This panel closes the left side of a pool robot's body behind its front mouth. Origin: floor, midway between the wheels; x aft, y right, z up.

- Outer surface: y −174 at z 124, −180 at 127, −183 at 143, −186 at 172, −187 from 200 up.
- Front lip: seam at x −166. Upper frame: seam at z 212, with ribs behind it at x −119 and −60 that can bear a push. Side pod: seam from (−87, 124) by (−76, 140) to about (−46, 212). Seams are 0.3 mm.
- The mouth's liner passes through the front upper corner: keep clear ahead of a line from x −136 at its foot to −139 at the top, and above one that rises from z 151 at x −166 to 151.5; they meet in a radius of 25 mm.
- The deck's edge carries the panel at z 124. Two bosses for 2.9 mm screws end at z 131, at x −154 and −120, y −167; they are driven from above, before the frame and the mouth's liner go on; the liner covers the front one.

Sun, chlorine, and knocks from pool walls. 60,000 a year.

A visible panel in the sun and with compound curves is a moulding in ASA. I give it a 2.5 mm skin that follows the body's surface and draw it outward, so the show face has no parting line.

The mouth takes the upper front corner away, which leaves a low arm that runs forward to the lip. One of the two screws sits in that arm, at x −154, so the narrow part is held too.

The screws pull down on two inward shelves, 12 mm wide and 1.25 mm thick at the hole, that thicken to 1.5 mm at the skin. They sit on the bosses at z 131 while the panel's foot stands on the deck. A slide from below forms their holes. Shelves 2.5 mm thick at the hole would be 2.7 mm where they join the 2.5 mm skin, against a usual limit of about 60% of the skin, or 1.5 mm, and would leave sink marks on the show face. A rib as thick as the shelf and 4 mm high runs on top along each side to keep it stiff. The screw's head sits low on so thin a shelf, and a 9.5 mm screw reaches 8.25 mm into its boss. Screws vary in length, so I ask the deck's designer for holes at least 9 mm deep in these two bosses.

No screw shows at the top. Two tabs, at x −124 and −66, stand 3 mm above the edge behind the upper frame and let the panel spread by only about 1 mm. Pushed inward, it meets the frame's ribs. The tabs are 1.5 mm thick for the same reason as the shelves: at 2 mm they would be over the limit too.

CAD program (build123d, mm):

```python
"""Left cheek."""

import math
from functools import cache
from build123d import *

WALL = 2.5
DRAFT = 1.0
FINE_DRAFT = 0.6
JOINT_GAP = 0.3
SIDES = (1, -1)
SMALL = dict(d=2.9, length=9.5, head=5.5, high=2.4, pilot=2.3, clear=3.4, boss=6.2)
HULL_Z, SHOULDER_Z, SEAM_Z, BAND_Z, TOP_Z, TOP_X, HALF_WIDTH = 124, 200, 212, 222, 285, -95, 187
WALL_RINGS = [(-209, 181, 174, 33, 58, HULL_Z), (-211, 185, 180, 35, 63, 127), (-213, 187, 183, 35, 65, 143), (-215, 189, 186, 35, 66, 172), (-217, 190, 187, 35, 66, SHOULDER_Z)]
DOME_RINGS = [(-217, 190, 187, 34, 66, 0.58), (-216, 188, 185, 36, 66, 0.88), (-207, 178, 176, 43, 64, 0.98), (-190, 160, 161, 50, 62, 1), (-160, 132, 134, 55, 60, 1), (-115, 92, 94, 55, 55, 1), (-60, 48, 48, 34, 34, 1), (-8, 8, 8, 6, 6, 1)]
LIP_SEAM_X = -166
POD_EDGE = [(-93, 120), (-76, 140, 30), (-43, BAND_Z, 26)]  # where the pale cheek ends
MOUTH_ROWS = [(-224, 177, 274, 97, 66), (-190, 166, 248, 80, 46), (-152, 146, 230, 52, 30), (-136, 131, 225, 34, 24), (-100, 130, 222, 32, 23)]
LIP_Z, CHEEK_X, THROAT_X, THROAT_Z = 153, -139, -117, 156
POST_X = -202
SHELL_LUG_Z = 131
LUG_WALL, LUG_RIB = 1.25, 4  # thickness at the screw, which the draft brings to 1.5 at the skin, 60% of WALL, against sink marks; height of the ribs
CHEEK_SCREWS = [(-154, 167), (-120, 167)]


def slope(degrees):
    return math.tan(math.radians(degrees))


def polar(r, degrees):
    return r * math.cos(math.radians(degrees)), r * math.sin(math.radians(degrees))


def spot(axis, u, v, level):
    """The point (u, v) of a sketch across that axis: (x, y) across z, (x, z) across y, (y, z) across x."""
    return Vector({"x": (level, u, v), "y": (u, level, v), "z": (u, v, level)}[axis])


def rect(u0, u1, v0, v1, r=0):
    return [(u0, v0, r), (u1, v0, r), (u1, v1, r), (u0, v1, r)]


def sketch(corners, axis="z", level=0, grow=0):
    """A face through corners (u, v) or (u, v, radius), offset outward by grow."""
    points = [Vector(c[0], c[1]) for c in corners]
    hand = math.copysign(1, sum(a.cross(b).Z for a, b in zip(points, points[1:] + points[:1])))
    bends = []
    for k, corner in enumerate(corners):
        a, b = (points[k] - points[k - 1]).normalized(), (points[(k + 1) % len(points)] - points[k]).normalized()
        turn = math.atan2(a.cross(b).Z, a.dot(b)) * hand
        tip = points[k] + Vector(a.Y + b.Y, -a.X - b.X) * (hand * grow / (1 + a.dot(b)))
        r = max(corner[2] + grow * math.copysign(1, turn), 0.3) if corner[2:] and corner[2] else 0
        run = r * math.tan(abs(turn) / 2)
        bend = [tip - a * run, tip + (b - a).normalized() * (math.hypot(r, run) - r), tip + b * run] if r else [tip]
        bends.append([spot(axis, p.X, p.Y, level) for p in bend])
    edges = []
    for bend, following in zip(bends, bends[1:] + bends[:1]):
        edges += [Edge.make_three_point_arc(*bend)] if len(bend) == 3 else []
        edges += [Edge.make_line(bend[-1], following[0])] if (bend[-1] - following[0]).length > 1e-6 else []
    return Face(Wire(edges))


def drawn(face, way, draft):
    """A face extruded along way, its sides leaning in by the draft."""
    solid = Solid.extrude(face, way)
    sides = [f for f in solid.faces() if abs(f.normal_at().dot(way.normalized())) < 0.5]
    return solid.draft(sides, Plane(face.center(), z_dir=way), draft) if draft else solid


def prism(corners, axis, start, end, draft=0, grow=0):
    """A sketch extruded along the axis from start to end."""
    return drawn(sketch(corners, axis, start, grow), spot(axis, 0, 0, end - start), draft)


def rod(u, v, d, axis, start, end, draft=0):
    """A round boss or hole, d across at its start."""
    plane, length = Plane(spot(axis, u, v, start), z_dir=spot(axis, 0, 0, end - start)), abs(end - start)
    return Solid.make_cone(d / 2, d / 2 - length * slope(draft), length, plane) if draft else Solid.make_cylinder(d / 2, length, plane)


def block(x0, x1, y0, y1, z0, z1):
    return prism(rect(x0, x1, y0, y1), "z", z0, z1)


def paired(solids):
    """Features on the +y side, with their mirror images."""
    return [*solids, *(s.mirror(Plane.XZ) for s in solids)]


def cut(features):
    add(features, mode=Mode.SUBTRACT)


def clearances(places, screw, start, end, axis="z"):
    return [rod(u, v, screw["clear"], axis, start, end) for u, v in places]


def crown(x, y):
    """Height of the dome over the plan."""
    ridge = TOP_Z - (42 if x > TOP_X else 30) * ((x - TOP_X) / 250) ** 2
    return SEAM_Z + (ridge - SEAM_Z) * (1 - 0.14 * (y / HALF_WIDTH) ** 2 - 0.45 * (y / HALF_WIDTH) ** 6)


def ring(front, rear, width, front_r, rear_r, height):
    a, b, quarter = front + front_r, rear - rear_r, [22.5 * k for k in range(5)]
    half = [(front, (width - front_r) * f) for f in (0, 0.45, 0.8)]
    half += [(a - dx, width - front_r + dy) for dx, dy in (polar(front_r, turn) for turn in quarter)]
    half += [(a + (b - a) * f, width) for f in (0.1, 0.3, 0.5, 0.7, 0.9)]
    half += [(b + dx, width - rear_r + dy) for dy, dx in (polar(rear_r, turn) for turn in quarter)]
    half += [(rear, (width - rear_r) * f) for f in (0.8, 0.45, 0)]
    return [Vector(x, y, height(x, y)) for x, y in half + [(x, -y) for x, y in half[-2:0:-1]]]


@cache
def hull(inset=0.0):
    net = [ring(*plan, lambda x, y: z) for *plan, z in WALL_RINGS]
    net += [ring(*plan, lambda x, y: SHOULDER_Z + (crown(x, y) - SHOULDER_Z) * share) for *plan, share in DOME_RINGS]
    between = [[p + (q - p) * f for p, q in zip(a, b)] for a, b in zip(net, net[1:]) for f in (0.25, 0.75)]
    net, wires = [net[0], *between[1:-1], net[-1]], []
    for k, points in enumerate(net):
        below, above, count = net[max(k - 1, 0)], net[min(k + 1, len(net) - 1)], len(points)
        points = [p + (points[(i + 1) % count] - points[i - 1]).cross(above[i] - below[i]).normalized() * inset for i, p in enumerate(points)]
        if k in (0, len(net) - 1):
            level = HULL_Z + inset if k == 0 else crown(0, 0) - inset
            points = [Vector(p.X, p.Y, level) for p in points]
        wires.append(Wire([Edge.make_bspline(points, range(count + 1), 3, periodic=True)]))
    return Solid.make_loft(wires)


def mouth_section(x, width, ceiling, across, down, floor, grow=0.0):
    width, ceiling, floor, across, down = width + grow, ceiling + grow * 1.1, floor - grow, across + grow, down + grow
    at, foot = lambda y, z: Vector(x, y, z), 6 + grow
    edges = [Edge.make_line(at(foot - width, floor), at(width - foot, floor)), Edge.make_line(at(width - across, ceiling), at(across - width, ceiling))]
    for s in SIDES:
        edges.append(Edge.make_bezier(at(s * (width - foot), floor), at(s * width, floor), at(s * width, floor + foot)))
        edges.append(Edge.make_line(at(s * width, floor + foot), at(s * width, ceiling - down)))
        edges.append(Edge.make_bezier(at(s * width, ceiling - down), at(s * width, ceiling), at(s * (width - across), ceiling), weights=[1, math.sqrt(0.5), 1]))
    return Wire(edges)


def mouth_floor(x):
    return LIP_Z + (x - POST_X) * slope(DRAFT)


def mouth_notch(grow):
    return prism([(-232, mouth_floor(-232)), (CHEEK_X, mouth_floor(CHEEK_X), 22), (CHEEK_X - 3, 215, 9), (-180, 222.5, 60), (-204, 223.5, 14), (-232, 256)], "y", -200, 200, grow=grow)


@cache
def mouth(grow=0.0):
    """The room inside the mouth: a funnel to the throat, and a notch right across the corners, less a jet fairing on each cheek."""
    funnel = Solid.make_loft([mouth_section(*row, THROAT_Z + (row[0] - THROAT_X) * slope(FINE_DRAFT), grow) for row in MOUTH_ROWS], ruled=True)
    base, ridge = rect(140, 183, 168, 228, 6), rect(156, 162, 177, 224, 2.8)
    fairing = Solid.make_loft([sketch(base, "x", CHEEK_X + 1 + grow, -grow).outer_wire(), sketch(ridge, "x", CHEEK_X - 10 + grow, -grow * 0.6).outer_wire()], ruled=True)
    return mouth_notch(grow).cut(*paired([fairing])).fuse(funnel)


def pod_zone(grow, start, end):
    return prism([(-103, 100), *POD_EDGE[1:], (220, BAND_Z), (220, 100)], "y", start, end, grow=grow)


UNDERSIDE = [(-205, -170, 30), (177, -170, 55), (177, 170, 55), (-205, 170, 30)]


def underside(grow=0.0):
    """The opening that the shells leave underneath; their foot stands on the edge of the deck."""
    return prism(UNDERSIDE, "z", HULL_Z - 20, HULL_Z + 5, grow=grow + 2)


def shell_lug(u, axis, hole, root):
    """A shelf inside a shell, which a screw draws down on a boss of the deck, with a rib along each side; it thickens toward the wall."""
    tip = hole - math.copysign(5, root - hole)
    seat, top, edge = SHELL_LUG_Z + LUG_WALL, SHELL_LUG_Z + LUG_WALL + LUG_RIB, 6 - LUG_WALL
    section = [(u - 6, SHELL_LUG_Z), (u + 6, SHELL_LUG_Z), (u + 6, top), (u + edge, top), (u + edge, seat), (u - edge, seat), (u - edge, top), (u - 6, top)]
    return prism(section, axis, tip, root, -FINE_DRAFT, -5 * slope(FINE_DRAFT))


def lug_holes(places):
    return clearances(places, SMALL, SHELL_LUG_Z - 1, SHELL_LUG_Z + WALL + 1)


def seam_tab(u, seam, axis="x", skin=HALF_WIDTH, depth=2):
    """Stands up behind the upper frame and limits how far the panel can spread."""
    inside, top = skin - WALL - 1.2, seam - JOINT_GAP / 2
    return prism([(skin - 1.6, top - 12), (skin - 1.6, top), (inside, top), (inside - 0.7, top + 3), (inside - depth, top + 3), (inside - depth, top - 3)], axis, u - 0.75, u + 0.75)  # 60% of WALL, against sink marks


@cache
def make_right_cheek():
    inside = [shell_lug(x, "y", y, HALF_WIDTH) for x, y in CHEEK_SCREWS]
    with BuildPart() as cheek:
        add(hull() & block(LIP_SEAM_X + JOINT_GAP / 2, 0, 150, 200, 100, SEAM_Z - JOINT_GAP / 2))
        cut(hull(WALL).cut(*inside))
        cut([mouth(WALL + 0.2), underside(), pod_zone(JOINT_GAP / 2, 100, 220), *lug_holes(CHEEK_SCREWS)])
        add([seam_tab(x, SEAM_Z) for x in (-124, -66)])
    return cheek.part


with BuildPart() as cheek:
    add(make_right_cheek())
    mirror(about=Plane.XZ, mode=Mode.REPLACE)

result = cheek.part
```
